Pressing the button on a suitcase's tow handle pushes a rod down inside the pole. The part wanted turns that 6 mm push into a 3.8 mm sideways pull on a lock pin. Datum: pole axis, with z = 0 at the tube's foot and the pin pointing toward +x.

- Rod: 3 mm, knurled, on the axis; its end is at z = 16 at rest.
- Guide channel: 3.3 mm wide, from x = -3.8 to 5.0. Above z = 7.6 there is also a 6 mm round bore on the axis, and above z = 2 a 4.8 mm one at x = -5.2.
- Lock pin: 6 mm high, centred at z = -13. It has a window 3.3 mm wide whose sloping back wall starts at x = 2.7 at the lower edge.
- A fixed 3 mm cross pin at x = 1.1, z = 5 must limit the stroke both ways.
- A second cam waits at z = -24, between x = -6.9 and 4.7, and must be pushed too.
- Thumb force about 20 N, no grease. 30,000 a year.

A flat plate can do all three jobs: pull the pin, stop the stroke and reach the second cam. It is 3 mm thick and moulded in nylon, which slides on zinc and acetal without grease.

The slope moves 3.8 mm sideways in 6 mm of travel, about 32 degrees from the direction of the push. It starts at the pin's lower edge, so the pin begins to move with the button. Below it a tail 2.2 mm wide runs through the window to z = -24 and pushes the second cam.

An upright slot, 9 mm long, rides on the 3 mm cross pin, which leaves exactly 6 mm of stroke. The plate is no thicker than the rod, so the head carries a round boss of 5.6 mm, which leaves a wall of 1.3 mm round the rod. Its socket is 2.92 mm wide and 6 mm deep, a press fit for the knurled end.

CAD program (FreeCAD, mm):

```python
"""Cam. The upper cam: the rod is plugged into its head, and its tail works the cam below."""

import FreeCAD as App
import Part
from FreeCAD import Vector

PLUG, LOCK_BODY = 22, 24  # a lock housing above and below its tube's foot
STROKE, THROW = 6, 3.8  # of the button and of the upper lock pin
PIN_Z = -13
PIN_SIDE = 6
CAM_BACK, CAM_TAIL, CAM_FRONT, CAM_T, CAM_HEAD = -2.7, 2.7, 4.9, 3, 14
CROSS_X, CROSS_Z, CROSS_D = 1.1, 5, 3
ROD_D, ROD_SOCKET = 3, 6
CAM_SPRING_X = -5.2


def rod_socket():
    return Part.makeCylinder(ROD_D / 2 - 0.04, ROD_SOCKET, Vector(0, 0, PLUG - ROD_SOCKET))


def cam_slot():
    y = -CAM_T / 2
    r = (CROSS_D + 0.3) / 2
    middle = CROSS_Z + STROKE / 2
    half = (STROKE + CROSS_D) / 2
    low, high = middle - half + r, middle + half - r
    left, right = CROSS_X - r, CROSS_X + r
    wire = Part.Wire([
        Part.LineSegment(Vector(right, y, low), Vector(right, y, high)).toShape(),
        Part.Arc(Vector(right, y, high), Vector(CROSS_X, y, high + r), Vector(left, y, high)).toShape(),
        Part.LineSegment(Vector(left, y, high), Vector(left, y, low)).toShape(),
        Part.Arc(Vector(left, y, low), Vector(CROSS_X, y, low - r), Vector(right, y, low)).toShape(),
    ])
    return Part.Face(wire).extrude(Vector(0, CAM_T, 0))


def cam_plate(throw):
    """Its slope draws the lock pin in, and its slot rides on the cross pin."""
    heel = PIN_Z - PIN_SIDE / 2
    outline = [
        (CAM_TAIL, -LOCK_BODY), (CAM_FRONT, -LOCK_BODY), (CAM_FRONT, PLUG), (CAM_SPRING_X - 1.5, PLUG),
        (CAM_SPRING_X - 1.5, CAM_HEAD), (CAM_BACK, CAM_HEAD),
        (CAM_BACK, heel + (CAM_TAIL - CAM_BACK) * STROKE / throw), (CAM_TAIL, heel),
    ]
    points = [Vector(x, -CAM_T / 2, z) for x, z in outline]
    plate = Part.Face(Part.makePolygon(points + points[:1])).extrude(Vector(0, CAM_T, 0))
    return plate.cut(cam_slot())


head = Part.makeCylinder(2.8, PLUG - CAM_HEAD, Vector(0, 0, CAM_HEAD))
cam = cam_plate(THROW).fuse(head).cut(rod_socket()).removeSplitter()

result = cam
Part.show(result)
```
